A stabilised camera ball hangs between two arms and tilts on a short axle at each side, 600 axles a year. All places are along the tilt axis from the ball's centre. The arm is 3 mm thick, from 39.5 to 42.5, with a 12 mm bore and three M2.5 threads on a 20 mm circle. The ball turns on a 6800 bearing, 10 mm bore and 5 mm wide, between 31 and 36. Further in, the axle holds a motor's stator, from 24.8 to 29.6, on one side of the ball and an encoder, from 27 to 29.6, on the other, both with 8.05 mm bores. One axle also passes eight leads in a sleeve 4.9 mm across; the other takes a vent plug made for a 5 mm hole. Each carries about 34 N at a hard landing, and pointing accuracy depends on the seats being in line.

The seats for arm, bearing and motor have to share one axis, so the axle is turned from 6061-T6 aluminium with all of them cut in one chucking. The diameters step down inward, 11.97, 9.98 and 8 mm, and the axle slides in from outside the arm after the ball is in place.

The step at 36 mm is a shoulder for the bearing's inner ring, which is bonded on. A 26 mm flange, 2.5 mm thick, lies against the arm and takes three screws. It sets the axle's depth.

A 5 mm bore runs right through. It passes the sleeved leads on one side and takes the vent plug on the other, so one part serves both. The 34 N acts 6 mm from the arm, and 204 N mm on a section modulus of 163 mm³ is 1.3 MPa. The bought parts set the diameters, not strength.

The model, in FreeCAD:

```python
"""Tilt axle."""

import math
import FreeCAD as App
import Part
from FreeCAD import Vector

Z = Vector(0, 0, 1)
CLEAR = {2: 2.4, 2.5: 2.9, 3: 3.4, 4: 4.5}
BALL_HALF = 36
AXLE_PCD = 20
AXLE_OUT = [(7.4, 24.5), (8, 24.8), (8, 29.6), (9.4, 29.6), (9.98, 29.9), (9.98, BALL_HALF), (11.4, BALL_HALF), (11.97, 36.3), (11.97, 42.5), (26, 42.5), (26, 45)]
AXLE_BORE = 5


def turn(point, degrees):
    c, s = math.cos(math.radians(degrees)), math.sin(math.radians(degrees))
    return point[0] * c - point[1] * s, point[0] * s + point[1] * c


def ring(pcd, count, start=0):
    return [turn((pcd / 2, 0), start + 360 * k / count) for k in range(count)]


def spin(outside, inside=None):
    """Revolves outlines of (diameter, z) about z; inside is a second outline, a plain bore or nothing."""
    if not isinstance(inside, list):
        inside = [(inside or 0, outside[0][1]), (inside or 0, outside[-1][1])]
    points = [Vector(d / 2, 0, z) for d, z in dict.fromkeys(outside + inside[::-1])]
    half = Part.Face(Part.makePolygon(points + points[:1]))
    return half.revolve(Vector(0, 0, 0), Z, 360)


AXLE_SCREWS = ring(AXLE_PCD, 3)
AXLE_HOLES = [Part.makeCylinder(CLEAR[2.5] / 2, 2.5, Vector(*p, AXLE_OUT[-1][1]), Vector(0, 0, -1)) for p in AXLE_SCREWS]

part = spin(AXLE_OUT, AXLE_BORE)
for hole in AXLE_HOLES:
    part = part.cut(hole)

result = part
Part.show(result)
```
